Two chassis walls of an indoor robot stand 244 mm apart on a base plate. Please design the cross wall that keeps them square near the front.

Heights are from the base plate's top, widths from the middle. The base plate has two slots, 24.6 × 3.6 mm, at ±45. The top plate lies from 203 to 207 and has two like slots at ±76; the cross wall is to place it.

A battery tray slides in along the base plate from behind. Its two tongues, 3 mm thick and 30 wide, centred at ±87, must be held down here. Lidar and camera leads pass through between heights 40 and 165, up to 75 from the middle.

The worst load is 100 N sideways at the top plate, from someone pushing the screen. Volume is 200 a year.

Nothing here needs a fold, so this is a flat 3 mm plate of S235, laser cut, 244 mm wide and 195 high, welded in between the walls.

Two tabs below drop into the base plate. Two longer ones above reach through the top plate's slots and stop 0.5 mm short of its surface. At the foot, two notches 31 mm wide and 3.4 high let the tray's tongues in with 0.4 mm to spare and keep them from lifting.

A window of 190 × 150 mm with R15 corners passes the leads. It leaves legs 27 mm wide and a strip of 12 mm above. As a stiff-cornered frame under 100 N, each corner sees about 50 × 75 = 3,750 N mm. That is 52 MPa in the upper strip and far less in the legs.

CAD program (CadQuery, mm):

```python
"""Bulkhead, drawn lying flat: x is the width from the middle, y the height above the base plate's top, z the thickness."""

import math
import cadquery as cq

SEAM = 245
WALL = 3
BASE_Z = 30
BASE_T = 5
TOP_T = 4
FRAME_T = 3
FLOOR, TOP = BASE_Z + BASE_T, SEAM - WALL
UNDER = TOP - TOP_T
FRAME_X = 122
TRAY_T = 3
TONGUE_X = (72, 102)
TAB_L = 24
TAB_H = 4
BULKHEAD_TABS = (45, 76)


def both(points):
    """The points and their mirror images across the centre line."""
    return [(s * x, y) for s in (1, -1) for x, y in points]


SIDES = (1, -1)


def tab(u, root, tip):
    """A tab with a lead-in, from the height root to the height tip."""
    a, b, lead = u - TAB_L / 2, u + TAB_L / 2, tip - math.copysign(1, tip - root)
    points = [(a, root), (b, root), (b, lead), (b - 1, tip), (a + 1, tip), (a, lead)]
    return cq.Workplane("XY").polyline(points).close().extrude(FRAME_T)


height = UNDER - FLOOR - 8
bulkhead = cq.Workplane("XY").box(2 * FRAME_X, height, FRAME_T, centered=(True, False, False))
for s in SIDES:
    bulkhead = bulkhead.union(tab(s * BULKHEAD_TABS[0], 0, -TAB_H))
    bulkhead = bulkhead.union(tab(s * BULKHEAD_TABS[1], height, TOP - FLOOR - 0.5))

window = cq.Workplane("XY").center(0, 108).rect(190, 150).extrude(FRAME_T).edges("|Z").fillet(15)
notches = (  # take the battery tray's tongues
    cq.Workplane("XY")
    .pushPoints(both([(sum(TONGUE_X) / 2, 0)]))
    .rect(TONGUE_X[1] - TONGUE_X[0] + 1, 2 * (TRAY_T + 0.4))
    .extrude(FRAME_T)
)

result = bulkhead.cut(window).cut(notches)
```
